This slide carries a probe station's needle platform up and down two 20 mm posts, 42 mm apart. Positions are from midway between the posts, heights from the base with the slide at its lowest. It rests on a yoke at 42 mm, rises 55.8 mm and must stay under a roof at 200 mm, between cheeks 83 mm apart. Ball bushes are 32 x 42 mm, rated 882 N. The platform's rear edge bolts on 69 mm ahead, with its underside at 54 mm; a fork beneath it bolts on from below. The 170 N load hangs 210 mm ahead of the height screw, whose nut sits 22 mm right and 39 mm behind; an air cylinder pushes 24.5 mm left of centre beside it. A cam shaft with 17 mm hubs crosses 36 mm ahead at 60 mm, and screw heads there leave 62 mm between them. One vacuum hose must feed two others. Sixty a year.

The overhang decides the height: 170 N x 0.21 m = 36 N·m tries to tip the slide on its posts. The body is 100 mm tall with a bush at each end of both bores, so the bush centres lie 58 mm apart and each bush carries 36 / (2 x 0.058) = 310 N. At the top of the travel 2.2 mm remains below the roof.

A neck reaches forward over the cam shaft, 3.5 mm above its hubs, and a 20 mm wall drops in front of it to take the platform's screws. The fork's screws enter that wall from below. Behind the wall the neck narrows from 68 to 60 mm to pass the screw heads. A 14 mm shelf at the rear holds the height nut and the cylinder's rod.

A 5 mm drilling in the wall joins three M5 ports, which saves a separate tee. Its mouth in the wall's underside is tapped M6 and shut by a set screw with thread sealant, before the fork covers it. The part is milled from aluminium, as sixty a year don't repay a casting pattern. Seat and bores are cut in one set-up, so that the platform stands square to the posts.

The part in build123d (millimetres):

```python
"""Platen carriage. Slides on both posts, reaches over the lift shaft, and is bolted into the corner between the platen's rear edge and its fork."""

from build123d import *

UP = (0, 0, 1)
DOWN = (0, 0, -1)
RIGHT = (1, 0, 0)
BACK = (0, 1, 0)
SIDES = (-1, 1)
PITCH = {2: 0.4, 2.5: 0.45, 3: 0.5, 4: 0.7, 5: 0.8, 6: 1, 8: 1.25}
CLEAR = {2: 2.4, 2.5: 2.9, 3: 3.4, 4: 4.5, 5: 5.5, 6: 6.6}
COUNTERBORE = {2: 4.1, 3: 6.2, 4: 7.6, 5: 9.5, 6: 11}
SEAT = 0.01  # interference of a ball bush in its bore


def both(half):
    return -half, half


PLATEN_Z, PLATEN_T = 54, 19
PLATEN_Y = (-96, 173)
PLATEN_SCREW_X = 27
FORK_ROOT_SCREWS = [(x, 181.5) for x in both(17)]
COLUMN_Y = 242
POST_X = 21
BUSH_D = 32
BUSH_L = 42
SHAFT_Z = 60
LIFT_H = BUSH_L
BLOCK_HALF = 20
BLOCK_REAR = 57
SLIDE_HALF, SLIDE_Z, SHELF_T, NECK_HALF = 40.5, (LIFT_H, 107), 14, 34
SLIDE_TOP = LIFT_H + 100
JACK, BALANCER = (22, 39), (-24.5, 39)
PLATEN_WALL_T = 20  # the carriage behind the platen
FEED_Y, FEED_Z, CROSS_Z = -64, 76, (102, 97)  # vacuum ports: all at FEED_Y; heights of the inlet, on the left, and of the left and the right outlet
CUT = Mode.SUBTRACT
ACROSS = {"X": Plane.YZ, "Y": Plane.XZ, "Z": Plane.XY}
ALONG = {"X": Vector(RIGHT), "Y": Vector(BACK), "Z": Vector(UP)}
STANDING = (Align.CENTER, Align.CENTER, Align.MIN)


def sketch_plane(axis, at):
    """Square to the axis; sketched in y, z (X), x, z (Y) or x, y (Z)."""
    return Plane(ALONG[axis] * at, ACROSS[axis].x_dir, ACROSS[axis].z_dir)


def block(x, y, z, mode=Mode.ADD):
    with Locations((min(x), min(y), min(z))):
        Box(*(abs(b - a) for a, b in (x, y, z)), align=Align.MIN, mode=mode)


def profile(axis, span, corners, mode=Mode.ADD):
    """An outline extruded over a span; a third number rounds that corner."""
    with BuildSketch(sketch_plane(axis, min(span))) as outline:
        Polygon(*[c[:2] for c in corners], align=None)
        for u, v, radius in (c for c in corners if len(c) == 3):
            fillet(outline.vertices().sort_by_distance((u, v, 0))[0], radius)
    extrude(outline.sketch, abs(span[1] - span[0]), dir=ALONG[axis], mode=mode)


def aim(point, way, across=None):
    """A place whose z points that way."""
    return Plane(point, x_dir=across, z_dir=way).location


def drilled(points, way, *steps):
    """Holes that enter at the points and run that way, in (diameter, depth) steps."""
    with Locations(*[aim(p, way) for p in points]):
        for d, depth in steps:
            Cylinder(d / 2, depth, align=STANDING, mode=CUT)


def tapped(points, way, d, depth, through=False):
    drilled(points, way, (d, depth), *([] if through else [(d - PITCH[d], depth + 2 * PITCH[d])]))


def clearance(points, way, d, depth, sink=0):
    drilled(points, way, (CLEAR[d], depth), *([(COUNTERBORE[d], sink)] if sink else []))


def at_z(z, points):
    return [(x, y, z) for x, y in points]


def shifted(points, by):
    return [(u + by[0], v + by[1]) for u, v in points]


POSTS = [(s * POST_X, 0) for s in SIDES]

(bottom, top), seat, neck = SLIDE_Z, PLATEN_Y[1] - COLUMN_Y, SHAFT_Z + 12
wall = seat + PLATEN_WALL_T
with BuildPart() as carriage:
    profile("X", both(SLIDE_HALF), [(-BLOCK_HALF, bottom), (BLOCK_HALF, bottom), (BLOCK_HALF, top - SHELF_T), (BLOCK_REAR, top - SHELF_T), (BLOCK_REAR, top), (-BLOCK_HALF, top)])
    block(both(SLIDE_HALF), both(BLOCK_HALF), (top, SLIDE_TOP))
    profile("X", both(NECK_HALF), [(seat, PLATEN_Z), (wall, PLATEN_Z), (wall, neck), (-BLOCK_HALF, neck), (-BLOCK_HALF, SLIDE_TOP), (seat, SLIDE_TOP)])
    for s in SIDES:  # room for the rollers' screw heads
        block((s * (NECK_HALF - 4), s * NECK_HALF), (wall, -BLOCK_HALF), (neck, SLIDE_TOP), CUT)
    drilled(at_z(SLIDE_TOP, POSTS), DOWN, (BUSH_D - SEAT, SLIDE_TOP - bottom))
    drilled(at_z(top, [JACK]), DOWN, (16, SHELF_T))
    clearance(at_z(top, [BALANCER]), DOWN, 4, SHELF_T, sink=5.5)
    tapped([(s * PLATEN_SCREW_X, seat, PLATEN_Z + PLATEN_T / 2) for s in SIDES], BACK, 6, PLATEN_WALL_T, through=True)
    tapped(at_z(PLATEN_Z, shifted(FORK_ROOT_SCREWS, (0, -COLUMN_Y))), UP, 6, 12)
    for s, z in (*zip(SIDES, CROSS_Z), (-1, FEED_Z)):
        drilled([(s * NECK_HALF, FEED_Y, z)], (-s, 0, 0), (5, 6), (4.2, NECK_HALF))
    drilled([(0, FEED_Y, PLATEN_Z)], UP, (6, 8), (5, max(CROSS_Z) - PLATEN_Z + 2))

result = carriage.part
```
